A robot's turning column may go 185° each way, which a fixed stop can't allow. A loose lever on the column can: a cam on the fixed base swings it aside until it jams. Datum: the lever's pivot.
- Pivot: shoulder screw, 11.98 across, with 12.4 between its head and the column's face.
- The lever must hang straight down by itself.
- Cam: 18 wide, top 48 below the pivot.
- The column's pocket has flanks that lean 44° to each side, 12.7 from the pivot measured square to them. They end about 40 below it. Above, the pocket is 28 to each side and 32 high.
- Load from the cam: 2,450 N m at radius 0.2 m, so 12 kN.
- Outdoors; 20 a year.

The lever works as a block between cam and pocket, so a plain bar does. It is laser cut from 12 mm S355, and only the pivot hole is drilled, to 13, so that it swings freely. Bare steel would rust outdoors and stick on the screw, so the lever is painted and its pivot greased.

At 25 wide it lies along a flank with 0.2 to spare, and the flank should take the load rather than the pivot screw. At full swing the flank reaches about 68 along the lever and the cam presses at about 55, so the bar is squeezed between them and hardly bent. For that the hole must let the bar move 0.2 toward the flank. A 12.1 hole would give only 0.06: the bar would bear on the flank's end, and the screw would take up to a fifth of the load. A 12.5 hole would give 0.26, but the 0.06 left over is less than a laser cut edge may be off. The 13 hole gives 0.51, which leaves 0.31 for the tolerances and the paint.

It reaches 71 below the pivot, 23 past the cam's top. Above the pivot it has 25, enough metal round the hole. At full swing that end, with its corners rounded to 6, comes 24 to the side and 24 up, inside the pocket. Since the lower part is longer, the centre of mass lies 24 below the pivot and the lever hangs upright. The 12 thickness leaves 0.4 of end play.

The part in FreeCAD (millimetres):

```python
"""Stop lever."""

import FreeCAD as App
import Part
from FreeCAD import Vector

STOP_LEVER = (25, 71, 12)

width, length, thickness = STOP_LEVER
lever = Part.makeBox(width, length + width, thickness, Vector(-width / 2, -length, 0))
lever = lever.makeFillet(6, [e for e in lever.Edges if e.BoundBox.ZLength > thickness / 2])
lever = lever.cut(Part.makeCylinder(13 / 2, thickness))        # loose on the 11.98 screw, so that the flank takes the load

result = lever
Part.show(result)
```
